A pressed pack of silver-plated foam must be held up inside a small peroxide thruster while hot gas flows down through it. The support drops into a bore of 21 mm and rests on a shelf whose opening is 18 mm across. The pack lies directly on it, and the gas leaves through a 6.5 mm throat further down. Steam and oxygen pass at up to 650 °C. If the passage clogs, the flow stops and the support may see the tank's full 41 bar from above. The yearly need is four, and it must lift out when the pack is changed.

Stainless 316 keeps useful strength at 650 °C and resists steam and oxygen. The disc is 20.8 mm across, 0.2 mm under the bore, so it drops in and comes out again. Its lower edge has a 0.3 mm chamfer to clear the corner of the shelf.

Nineteen holes of 2.5 mm, one in the middle and rings of 6 and 12, open 93 mm². That is 2.8 times the throat, so the throat still governs the flow. The outer holes end at a radius of 8.55 mm, just inside the shelf's opening, so none is covered.

Thickness comes from the clogged case. A solid disc 3 mm thick on an 18 mm opening sees about 46 MPa at 41 bar. Only a third of the metal is left between holes, so I count on about 140 MPa. Annealed 316 yields at roughly 120 MPa at this heat, so a 3 mm disc is too thin and could sag into the opening. This one is 4.5 mm thick, which brings the stress down to about 63 MPa. The pack sits 1.5 mm higher than on a 3 mm disc, so I ask the designer of the cap, which presses it from above, to make the cap's nose 1.5 mm shorter. The disc is turned and drilled from bar.

The part in CadQuery (millimetres):

```python
"""Retaining plate. Lies on the shelf, where the squeezed pack holds it."""

import math
import cadquery as cq

LEAD_IN = 0.3
DISC_D = 20.8
RETAINER_T = 4.5  # bears the tank's 41 bar if the passage clogs
RETAINER_HOLE = 2.5
HOLE_RINGS = ((3.7, 6), (7.3, 12))  # radius and number, round one hole in the middle


def polar(r, degrees):
    return r * math.cos(math.radians(degrees)), r * math.sin(math.radians(degrees))


def disc_holes():
    return [(0, 0)] + [polar(r, 360 * k / count + 180 / count * (count > 6)) for r, count in HOLE_RINGS for k in range(count)]


plate = (
    cq.Workplane("XY")
    .circle(DISC_D / 2)
    .extrude(RETAINER_T)
    .faces("<Z")
    .edges()
    .chamfer(LEAD_IN)
    .pushPoints(disc_holes())
    .circle(RETAINER_HOLE / 2)
    .cutBlind(RETAINER_T)
)

result = plate
```
